Each end of our pipe robot runs on a ball made of two rubber-covered domes that turn freely on one cross axle. Please design the core of a dome.

Measure from the ball's centre along the axle. The axle's 6 mm journal runs from 15.5 mm, where it has a shoulder, to 27.5 mm, where a screw head closes it. Two 686 bearings (6 x 13 x 5 mm) fit there, one at each end of the journal. The moulded tyre goes on from outside and is held by four M2 screws on a 26 mm circle, entering at 23.5 mm. The tyre needs the core to stay inside a 30 mm radius about the ball's centre, and nothing may come nearer the centre plane than 15.5 mm.

If the ball jams, one dome can take 82 N. Water and grit get everywhere. 48 a year.

Everything but the four screw holes is round, and 48 a year is a short lathe job. Acetal turns cleanly, takes up little water and is ample for 82 N.

The core is 12 mm long, the full journal. Each end has a seat for a bearing, 5 mm deep inside and 5.1 mm outside, and 0.04 mm under the ring's size, because plastic gives more than metal under a press fit. A 1.9 mm land with an 11 mm bore parts the two seats and stops both outer rings, which are pressed home against it. With a 2 mm land, bearings and land would add up to 12 mm, just the journal's length, and leave no end play: if such a land came out a few hundredths thick, the axle's screw would squeeze the bearings through their balls and the dome would drag. The land of 1.9 mm, to be held within 0.05 mm, leaves 0.1 mm of play.

Outside, a 48 mm rim falls as a cone to 31 mm, which follows the ball and supports the tyre. The largest reach from the ball's centre is 29.1 mm. A 17 mm boss stands beyond the cone: it surrounds the outer bearing and centres the tyre.

The four M2 threads are cut straight into the acetal, through 8 mm of material at their circle.

The part in build123d (millimetres):

```python
"""Dome hub. Its z runs outward along the axle, from 0 at the journal's shoulder, 15.5 mm from the ball's centre."""

import math
from functools import cache
from build123d import *

B686 = (6, 8.2, 13, 5)  # bore, inner ring, outside, width; ordered with rubber seals on both sides, 2RS
PRESS = 0.01  # of a bearing in a metal seat
PLASTIC_PRESS = 0.04
DOME_Y = 15.5
DOME_BOSS_D = 17
DOME_AXLE_END = 27.5
DOME_PLAY = 0.1  # end play of the two bearings on the journal; the land between them is held within 0.05
DOME_SCREW_R = 13
DOME_HUB = ((24, 16.5), (15.5, 23.5))
UP = (Align.CENTER, Align.CENTER, Align.MIN)
DOWN = (Align.CENTER, Align.CENTER, Align.MAX)


def sin(degrees):
    return math.sin(math.radians(degrees))


def cos(degrees):
    return math.cos(math.radians(degrees))


def polar(r, degrees):
    return r * cos(degrees), r * sin(degrees)


def circle_of(r, count, z=0, start=0):
    return [Pos(*polar(r, start + 360 * k / count), z) for k in range(count)]


def outline(points, plane=Plane.XY, radii=None):
    """A sketch through the points; radii rounds the corners that it names by number."""
    with BuildSketch() as sketch:
        with BuildLine():
            Polyline(*points, close=True)
        make_face()
        for k, r in (radii or {}).items():
            fillet(sketch.vertices().sort_by_distance((*points[k], 0))[0], r)
    return plane * sketch.sketch


def turn(points, mode=Mode.ADD):
    """Revolves a half section (r, z) about z."""
    revolve(outline(points, Plane.XZ), Axis.Z, mode=mode)


def bore(places, d, depth):
    """Holes down from each place; a negative depth goes up."""
    with Locations(*places):
        Cylinder(d / 2, abs(depth), align=DOWN if depth > 0 else UP, mode=Mode.SUBTRACT)


def bearing_seat(size, depth, press=PRESS):
    """Radius and depth of the lead-in, the seat and the shoulder for a bearing's outer ring."""
    r = (size[2] - press) / 2
    return [(r + 0.3, 0), (r, 0.3), (r, depth), (size[2] / 2 - 1, depth)]


DOME_HOLES = circle_of(DOME_SCREW_R, 4, DOME_HUB[1][1] - DOME_Y, 45)
DOME_HUB_L = DOME_AXLE_END - DOME_Y
DOME_HUB_SEAT = bearing_seat(B686, B686[3], PLASTIC_PRESS)
DOME_OUTER_SEAT = bearing_seat(B686, B686[3] + DOME_PLAY, PLASTIC_PRESS)
DOME_HUB_OUTSIDE = [(DOME_HUB[0][0], 0), *[(r, y - DOME_Y) for r, y in DOME_HUB], (DOME_BOSS_D / 2, DOME_HUB[1][1] - DOME_Y), (DOME_BOSS_D / 2, DOME_HUB_L)]


@cache
def make_dome_hub():
    with BuildPart() as hub:
        turn([*DOME_HUB_OUTSIDE, *[(r, DOME_HUB_L - z) for r, z in DOME_OUTER_SEAT], *reversed(DOME_HUB_SEAT)])
        bore(DOME_HOLES, 2, 10)
    return hub.part


result = make_dome_hub()
```
